Needed: 200,000 pivots a year, to join a corkscrew's lever to its handle. Heights are from the handle's middle.
- The lever's two ears, each 1 mm thick, have their inner faces at +5.05 and −5.05; hole 3.8 mm in the upper, 2.7 mm in the lower
- Between them are plastic covers with 4.0 mm holes, which must carry no load and must not be squeezed
- Two steel plates with 3.8 mm holes, from 1.03 to 2.23 on each side, take the load
- Proof load 520 N, shared by both ears
- The lever must still swing after fitting, and its ears stay free to spring on the handle
- It shows on both sides and rides in a pocket: at most 2 mm may stand out from each ear
- Dishwasher

Closing a plain rivet would squeeze the ears on the plastic. I give this one a shoulder: a 3.6 mm shank runs down to the inner face of the lower ear, and a 2.6 mm tail passes through it. The tail is spun against that shoulder, so the force goes through one ear only and the rivet turns with the lever.

The shank clears the covers by 0.2 mm all round and the plates by 0.1, so it bears on the plates first. From ear to plate is 3.9 mm between centres. Half of 520 N there gives about 1,020 Nmm, or 220 MPa. That is close to the yield of soft 304, so the proof pull is still to be tested. I keep 304, because it heads and spins well and doesn't rust.

Both heads are low domes, 4.9 mm across and 1.3 high. The upper one stands 0.1 mm off its ear, which leaves the ear free.

CAD program (CadQuery, mm):

```python
"""Lever rivet."""

import cadquery as cq

THICKNESS = 9.7
PAD_H = 0.2
LEVER_T = 1
RIVET_D = 3.6
TAIL_D = 2.6
HEAD_D, HEAD_H, HEAD_PLAY = 4.9, 1.3, 0.1
HEAD = [(0, 0), (HEAD_D / 2, 0), (HEAD_D / 2, 0.85), (0.9, HEAD_H), (0, HEAD_H)]
LEVER_INSIDE = THICKNESS + 2 * PAD_H
LEVER_W = LEVER_INSIDE + 2 * LEVER_T

# half section of a head, with its rim and crown rounded
head_profile = (
    cq.Sketch()
    .polygon(HEAD + HEAD[:1])
    .vertices(">>Y[1]")
    .fillet(0.8)
    .reset()
    .vertices(">>X[1]")
    .fillet(5)
    .reset()
)
head = cq.Workplane("XZ").placeSketch(head_profile).revolve(360, (0, 0, 0), (0, 1, 0))

shank = (
    cq.Workplane("XY", origin=(0, 0, -LEVER_INSIDE / 2))
    .circle(RIVET_D / 2)
    .extrude(LEVER_INSIDE + LEVER_T + HEAD_PLAY)
)
tail = (
    cq.Workplane("XY", origin=(0, 0, -LEVER_W / 2))
    .circle(TAIL_D / 2)
    .extrude(LEVER_T)
)

result = (
    shank.union(tail)
    .union(head.translate((0, 0, LEVER_W / 2 + HEAD_PLAY)))
    .union(head.mirror("XY").translate((0, 0, -LEVER_W / 2)))
)
```
